Needed: the large gear on the wheel axle of a robot mop, driven at right angles by a small pinion. All distances run along the axle from the point where the two axes cross.

- Axle: 4 mm, with a 6.2 mm collar that ends at 5 mm. Beyond it the axle has a knurl, 0.15 mm over size, from 6 to 10.8 mm. A bearing wall begins at 11.9 mm.
- Pinion: nylon, 12 straight bevel teeth, module 0.7, 20°, shift +0.3. Its teeth lie 7.6 to 10.5 mm from the crossing point along its own axis.
- Reduction 2.5:1; 120 rpm; 225 mN m at stall.
- Under load the axle moves up to 0.5 mm off the pinion's axis and the mesh is skewed. It must not bind.
- Housing: 11.5 mm radius free from 1.2 to 8.2 mm, 8.4 mm radius beyond.
- Damp, lightly greased.
- Yearly need: 100,000.

The awkward demand is the moving axle. A normal mesh would jam when the axes part by 0.5 mm, so I thin each tooth by 0.28 mm. The mesh is loose at rest and still has backlash when it is skewed.

The ratio gives 30 teeth, with a shift of -0.3 to suit the pinion. The wheel is about 21.4 mm across and keeps inside the housing. Behind the teeth the rim stays plain back to 7.2 mm, which backs them up and gives the mould a place for its gate.

The hub's front rests on the collar at 5 mm, and that sets the mesh without shims. The hub then runs back, 7.4 mm across, to 11.8 mm, just short of the bearing wall. Less a 0.3 mm lead-in at each end, this gives 6.2 mm of press fit at 3.96 mm bore, over the whole knurl, to carry the stall torque.

Acetal is right against the nylon pinion and steady in damp air. It is moulded in one piece.

The model, in build123d:

```python
"""Bevel wheel."""

import math
from build123d import *

WALL = 2
DRAFT = 1
SHAFT_D = 4  # of the axle
PRESS = 0.04  # interference of a hub or pin
CHEEK_Y = 12.8
SHIFT = 0.3
THINNING = 0.08  # off each tooth, for backlash
PRESSURE_ANGLE = 20
WIDE_HUB_D = 7.4  # round a shaft's full diameter
BEVEL_MODULE = 0.7
BEVEL_TEETH = (12, 30)
BEVEL_THINNING = 0.28  # off each tooth of the large wheel, so that backlash is left when the load moves the axle off the pinion's axis and skews the mesh
BEVEL_TOE = 0.72  # the teeth's small end, as a share of the cone
BEVEL_HEEL = BEVEL_MODULE * BEVEL_TEETH[1] / 2  # the large wheel's pitch radius
BEVEL_BACK = 7.2  # the large wheel's back, from the apex
BEVEL_FACE = 5  # the front of its hub, from the apex


def lean(height, angle=DRAFT):
    """What a drafted wall leans over that height."""
    return abs(height) * math.tan(math.radians(angle))


def section(corners):
    """A face in the XZ plane from (x, z) or (x, z, radius) corners."""
    with BuildSketch(Plane.XZ) as face:
        with BuildLine():
            Polyline(*[c[:2] for c in corners], close=True)
        make_face()
        for c in corners:
            if len(c) > 2:
                fillet(face.vertices().sort_by_distance((c[0], c[1], 0))[0], c[2])
    return face.sketch


def turned(corners):
    """A section revolved about z."""
    with BuildPart() as body:
        revolve(section(corners), Axis.Z)
    return body.part


def post(d, height, angle=DRAFT):
    """A drafted boss or core pin of diameter d at z = 0; it hangs down if the height is negative."""
    return turned([(0, 0), (d / 2, 0), (d / 2 - lean(height, angle), height), (0, height)])


def flank(module, teeth, shift, thinning=THINNING):
    """One involute flank of a tooth on +x, from the root circle to the tip, as (radius, angle in radians)."""
    alpha, pitch_r = math.radians(PRESSURE_ANGLE), module * teeth / 2
    base, root, tip = pitch_r * math.cos(alpha), pitch_r - (1.25 - shift) * module, pitch_r + (1 + shift) * module
    at_base = (math.pi / 2 + 2 * shift * math.tan(alpha) - thinning / module) / teeth + math.tan(alpha) - alpha
    start = max(base, root + 0.1)
    radii = [start + (tip - start) * share for share in (0, 0.1, 0.35, 0.65, 1)]
    points = [(r, at_base - math.tan(math.acos(base / r)) + math.acos(base / r)) for r in radii]
    return [(root, points[0][1]), *points] if start == base else [(root, points[0][1]), *points[1:]]


def shaft_hole(d, low, high):
    """A bore with a lead-in at both ends."""
    r = d / 2
    return turned([(0, low), (r + 0.25, low), (r, low + 0.3), (r, high - 0.3), (r + 0.25, high), (0, high)])


def bevel(teeth, mate, shift, thinning, blank):
    """Straight bevel teeth on their root cone, trimmed to the blank's section. The apex is the origin, the back faces +z."""
    cone, reach = math.atan2(teeth, mate), BEVEL_MODULE * math.hypot(teeth, mate) / 2
    virtual = teeth / math.cos(cone)
    side, pitch_r = flank(BEVEL_MODULE, virtual, shift, thinning)[-5:], BEVEL_MODULE * virtual / 2
    root_cone = cone - math.atan((1.25 - shift) * BEVEL_MODULE / reach)
    profiles = []
    for share in (0.55, 1.2):
        back_cone = Plane((share * reach * math.sin(cone), 0, share * reach * math.cos(cone)), x_dir=(math.cos(cone), 0, -math.sin(cone)), z_dir=(math.sin(cone), 0, math.cos(cone)))
        with BuildSketch(back_cone) as profile:
            with BuildLine():
                left, right = ([(share * (r * math.cos(a) - pitch_r), share * way * r * math.sin(a)) for r, a in side] for way in (1, -1))
                foot = -share * (1.7 - shift) * BEVEL_MODULE
                Spline(*left)
                Line(left[-1], right[-1])
                Spline(*right)
                Polyline(right[0], (foot, 0.9 * right[0][1]), (foot, 0.9 * left[0][1]), left[0])
            make_face()
        profiles.append(profile.sketch)
    with BuildPart() as gear:
        tooth = loft(profiles, ruled=True, mode=Mode.PRIVATE)
        revolve(section([(0, 1), (math.tan(root_cone), 1), (2 * reach * math.tan(root_cone), 2 * reach), (0, 2 * reach)]).rotate(Axis.Z, 180 / teeth), Axis.Z)
        with PolarLocations(0, teeth):
            add(tooth)
        revolve(section(blank).rotate(Axis.Z, 180 / teeth), Axis.Z, mode=Mode.INTERSECT)
    return gear.part


toe, face, end = BEVEL_TOE * BEVEL_HEEL, BEVEL_FACE, CHEEK_Y - WALL / 2
with BuildPart() as wheel:
    add(bevel(*BEVEL_TEETH[::-1], -SHIFT, BEVEL_THINNING, [(0, face), (toe - 0.3, face), (toe + 0.2, 2), (BEVEL_HEEL, 2), (BEVEL_HEEL + 0.2, BEVEL_BACK), (0, BEVEL_BACK)]))
    with Locations((0, 0, BEVEL_BACK)):
        add(post(WIDE_HUB_D, end - BEVEL_BACK))
    add(shaft_hole(SHAFT_D - PRESS, face, end), mode=Mode.SUBTRACT)

result = wheel.part
```
